Job: close the pivot of a basin drain's lever, press its seals, and stop the lever at both ends of its swing.

All distances are outward from the pivot ball's centre. The boss you screw onto has an M20x1 male thread and ends at 4 mm. Its thread runs back to 3.5 mm behind the ball's centre, and its shoulder stands 5 mm behind it. Inside it a soft seat ring, 16 mm across, should be pressed until its outer face stands at 5 mm. Through the middle comes a 5 mm steel rod that may swing 10.5 degrees in any direction from the axis, and no further.

The linkage pushes on that rod 89.5 mm out, with up to 50 N, and the stop has to take it. The fitter adjusts the grip on the ball by hand, reaching behind the drain. The place is damp and out of sight. Quantity: 20,000 a year.

Where the rod stops decides the load. At the nut's own floor, 6.5 mm out, 50 N on the linkage would become 50 x 89.5 / 6.5 = 690 N. So the nut has a nose that reaches 15 mm out, where it is about 300 N.

The nose's bore flares from 7.5 to 10.6 mm, the cone that a 5 mm rod sweeps at 10.5 degrees. At the end of its swing the rod lies along the bore instead of on an edge. The nose is 14 mm outside, with 1.7 mm of wall left behind the mouth's chamfer.

The flat floor at 5 mm presses the seat. It stands 1 mm clear of the boss, so there is travel left for adjustment. The M20x1 thread has a relief behind it.

The body is 24 mm across and knurled for fingers. It is turned, threaded and knurled from C360 brass bar.

The part in FreeCAD (millimetres):

```python
"""Cap nut. z = 0 is the floor that presses the seat, 5 mm out from the ball's centre, and +z points outward. Knurled outside. At both ends of its swing the pivot rod lies along the flared bore of the nose."""

from math import cos, radians, tan
import FreeCAD as App
import Part
from FreeCAD import Vector

CAP_THREAD = (20, 1)
RELIEF = 1.5
RELIEF_OVER = 0.3
SEAT_SPAN = (1, 5)
CAP_D, CAP_L, CAP_T, CAP_HOLE, CAP_NOSE_D, CAP_NOSE = 24, 8, 1.5, 7.5, 14, 10
PIVOT_ROD_D = 5
SWING = 10.5
CAP_MOUTH = 2 * (SEAT_SPAN[1] + CAP_NOSE) * tan(radians(SWING)) + PIVOT_ROD_D / cos(radians(SWING))

flare = Part.makeCone(CAP_HOLE / 2, CAP_MOUTH / 2, CAP_NOSE - CAP_T, Vector(0, 0, CAP_T))

body = Part.makeCylinder(CAP_D / 2, CAP_L, Vector(0, 0, CAP_T - CAP_L))
body = body.makeChamfer(0.5, [e for e in body.Edges if isinstance(e.Curve, Part.Circle)])

nose = Part.makeCylinder(CAP_NOSE_D / 2, CAP_NOSE)
nose = nose.makeChamfer(0.3, [e for e in nose.Edges if e.BoundBox.ZMin > CAP_NOSE - 0.01])

cap = body.fuse(nose)
cap = cap.cut(Part.makeCylinder(CAP_HOLE / 2, CAP_NOSE))
cap = cap.cut(flare)
cap = cap.cut(Part.makeCylinder(CAP_THREAD[0] / 2, CAP_L, Vector(0, 0, -CAP_L)))
cap = cap.cut(Part.makeCylinder((CAP_THREAD[0] + RELIEF_OVER) / 2, RELIEF, Vector(0, 0, -RELIEF)))

result = cap.removeSplitter()
Part.show(result)
```
